Design the block that carries an engraver's head along its bridge. Datum: table top z = 0, bridge middle y = 0 (front negative), spindle plane x = 0.

- Two 25 mm shafts along x at y ±30, z 62, each in two 35 × 40 mm ball bushings.
- Lead screw at y 0, z 43. Its nut is 26 × 36 mm with an M20 × 1.5 nose, 12 mm long. Thrust: 370 N.
- Front, y = -51.5: two vertical size 15 rails at x ±39, M4 screws at z 44.5 and 104.5. They must be parallel.
- Top, z = 132: motor mount, M4 at x ±33.5, y -2.5 and 44.5.
- Left, x = -65: the vertical drive's riser, M5 at y -44, z 108 and y -16, z 124, with 5 mm dowels at y -44, z 124 and y -16, z 108. Two 2 mm sensor leads pass into it at y -28, z 126.
- Both ends, x ±65: a rubber bumper each, M4 at y 30, z 34.
- Front, x 0, z 35: a pressed 5 mm pin, which ends the slide's way down.
- A fixed cover, 56 mm wide about y 12.5, z 86 to 97.2, passes right through.
- A 3 mm round belt, its loop up to 45 mm across, runs from the front to a 48 mm pulley at y 21, above z 98.
- A stepper hangs at x below -46, y -9 to 47, above z 105.
- Work reaches z 21.5.

60 a year, among chips.

Everything on the head locates from this piece, so I mill it from one block of 6061, 130 × 104 × 107 mm. A bolted box would add joints between shafts and rails.

The underside is at z = 25, 3.5 mm above the thickest work. Both bushing bores are made in one holding, 128 mm deep. That puts the bushings 88 mm apart between centres, with a spacer between them. Only 4 mm of wall is left in front of the bores. The rails' threads fit all the same, since their screws lie level with the bores' lower edge and well above their tops.

A land, 1 mm high and 63 mm wide, stands between the rails. Each rail is pushed against its edge, which makes them parallel without a gauge.

Above z = 82.5 a 59 mm channel takes belt and pulley, and a 63 mm window passes the cover with 3.5 mm at each side. The left rear corner is notched for the stepper. The nut's nose screws into the block, and an M4 screw from below locks it.

The part in CadQuery (millimetres):

```python
"""Carriage."""

import cadquery as cq

RIGHT = (1, 0, 0)
LEFT = (-1, 0, 0)
FRONT = (0, -1, 0)
UP = (0, 0, 1)
DOWN = (0, 0, -1)
SIDES = (-1, 1)
CORNERS = [(a, b) for a in SIDES for b in SIDES]
PITCH = {2: 0.4, 3: 0.5, 4: 0.7, 5: 0.8, 6: 1, 8: 1.25, 10: 1.5, 12: 1.5, 16: 1.5}  # M12 and M16 are for cable entries, of which this block has none
LEAD_IN, PRESS = 0.4, 0.01
DOWEL_D = 5
DOWEL_HOLE = 9
BUSHING_D = 35
SHAFT_PASS = 28
BUSHING_SEAT = 128  # two bushings and their spacer
X_SHAFT_Y = 30
X_SHAFT_Z = 62
X_BUMPER = (30, 34)
NUT_D, NUT_L, NUT_NOSE, NUT_NOSE_PITCH, NUT_NOSE_L = 26, 36, 20, 1.5, 12
NUT_WALL = 18
X_SCREW_Z = 43
COVER_Y = 12.5
CARRIAGE_W, CARRIAGE_D = 130, 103
CARRIAGE_Z = (25, 132)  # its underside clears a 3/4 inch plaque on the mat
CHANNEL_W, LEDGE_Z, WINDOW_W, WINDOW_H = 59, 82.5, 63, 17
SIGHT_W, SIGHT_Y, SIGHT_Z = 45, (-23, -10), 68  # pocket in the channel's floor; it opens the front bushing bore over the spacer
MOTOR_NOTCH_X, MOTOR_NOTCH_Y = -44, -10
WIRE_WELL = (-50, -27)
WIRE_HOLE_AT, WIRE_HOLE_D, WIRE_WELL_Z = (-28, 126), 7, 119
Z_RAIL_X, Z_RAIL_W, Z_RAIL_HOLES = 39, 15, (44.5, 104.5)  # profile rail, size 15
LAND_H = 1  # a land between the rails; each is pushed against its edge
Z_STOP_Z = 35
Z_STOP_HOLE = DOWEL_D - 3 * PRESS
RISER_SCREWS = [(-44, 108), (-16, 124)]
RISER_DOWELS = [(-44, 124), (-16, 108)]
SPINDLE_Y, BELT_CENTRES = -87.5, 108.5
MOTOR_Y = SPINDLE_Y + BELT_CENTRES
MOUNT_SCREWS = [(33.5 * a, 23.5 * b) for a, b in CORNERS]


def slab(x, y, z, radius=0, along="Z"):
    """A block between two x, two y and two z, with its edges along one axis rounded."""
    block = (
        cq.Workplane("XY")
        .box(x[1] - x[0], y[1] - y[0], z[1] - z[0], centered=False)
        .translate((x[0], y[0], z[0]))
    )
    return block.edges(f"|{along}").fillet(radius) if radius else block


def about(width, middle=0):
    return (middle - width / 2, middle + width / 2)


def drilled(body, points, out, d, depth, lead=0):
    """Holes into a face that looks along out; lead chamfers their mouths."""
    inward = cq.Vector(*out) * -1
    for p in points:
        at = cq.Vector(*p)
        body = body.cut(cq.Solid.makeCylinder(d / 2, depth, at, inward))
        if lead:
            body = body.cut(cq.Solid.makeCone(d / 2 + lead, d / 2, lead, at, inward))
    return body


def seat(body, points, out, d, depth):
    return drilled(body, points, out, d, depth, LEAD_IN)


def tapped(body, points, out, d, depth):
    """Blind threads, with the core hole three pitches deeper."""
    body = drilled(body, points, out, d, depth)
    return drilled(body, points, out, d - PITCH[d], depth + 3 * PITCH[d])


side, front, top = CARRIAGE_W / 2, -CARRIAGE_D / 2, CARRIAGE_Z[1]
carriage = (
    slab(about(CARRIAGE_W), about(CARRIAGE_D), CARRIAGE_Z)
    .union(slab(about(2 * Z_RAIL_X - Z_RAIL_W), (front - LAND_H, front), CARRIAGE_Z))
    .cut(slab(about(CHANNEL_W), (front - LAND_H, -front), (LEDGE_Z, top)))
    .cut(slab(about(SIGHT_W), SIGHT_Y, (SIGHT_Z, LEDGE_Z), 6.4))
    .cut(slab(about(CARRIAGE_W), about(WINDOW_W, COVER_Y), (LEDGE_Z, LEDGE_Z + WINDOW_H), 4.5, "X"))
    .cut(slab((-CARRIAGE_W, MOTOR_NOTCH_X), (MOTOR_NOTCH_Y, CARRIAGE_D), (LEDGE_Z, top), 8.5))
    .cut(slab(about(17, WIRE_WELL[0]), about(11, WIRE_WELL[1]), (WIRE_WELL_Z, top), 5.4))
)
carriage = drilled(carriage, [(-side, *WIRE_HOLE_AT)], LEFT, WIRE_HOLE_D, 12)
shafts = [(side, s * X_SHAFT_Y, X_SHAFT_Z) for s in SIDES]
carriage = seat(carriage, shafts, RIGHT, BUSHING_D - PRESS, BUSHING_SEAT)
carriage = drilled(carriage, shafts, RIGHT, SHAFT_PASS, CARRIAGE_W)
nut = [(-side, 0, X_SCREW_Z)]
carriage = drilled(carriage, nut, LEFT, NUT_D + 1, NUT_L)
carriage = drilled(carriage, nut, LEFT, NUT_NOSE, NUT_L + NUT_NOSE_L + 3)  # M20 x 1.5 for the nut's nose
carriage = drilled(carriage, nut, LEFT, NUT_NOSE - NUT_NOSE_PITCH, CARRIAGE_W)
carriage = drilled(carriage, [(NUT_L + NUT_NOSE_L / 2 - side, 0, CARRIAGE_Z[0])], DOWN, 4, NUT_WALL)  # M4
carriage = tapped(carriage, [(s * Z_RAIL_X, front, z) for s in SIDES for z in Z_RAIL_HOLES], FRONT, 4, 8)
carriage = seat(carriage, [(0, front - LAND_H, Z_STOP_Z)], FRONT, Z_STOP_HOLE, DOWEL_HOLE)
carriage = tapped(carriage, [(x, MOTOR_Y + y, top) for x, y in MOUNT_SCREWS], UP, 4, 11.5)
carriage = tapped(carriage, [(-side, y, z) for y, z in RISER_SCREWS], LEFT, 5, 12)
carriage = seat(carriage, [(-side, y, z) for y, z in RISER_DOWELS], LEFT, DOWEL_D, DOWEL_HOLE)
for s in SIDES:
    carriage = tapped(carriage, [(s * side, *X_BUMPER)], (s, 0, 0), 4, 10)

result = carriage
```
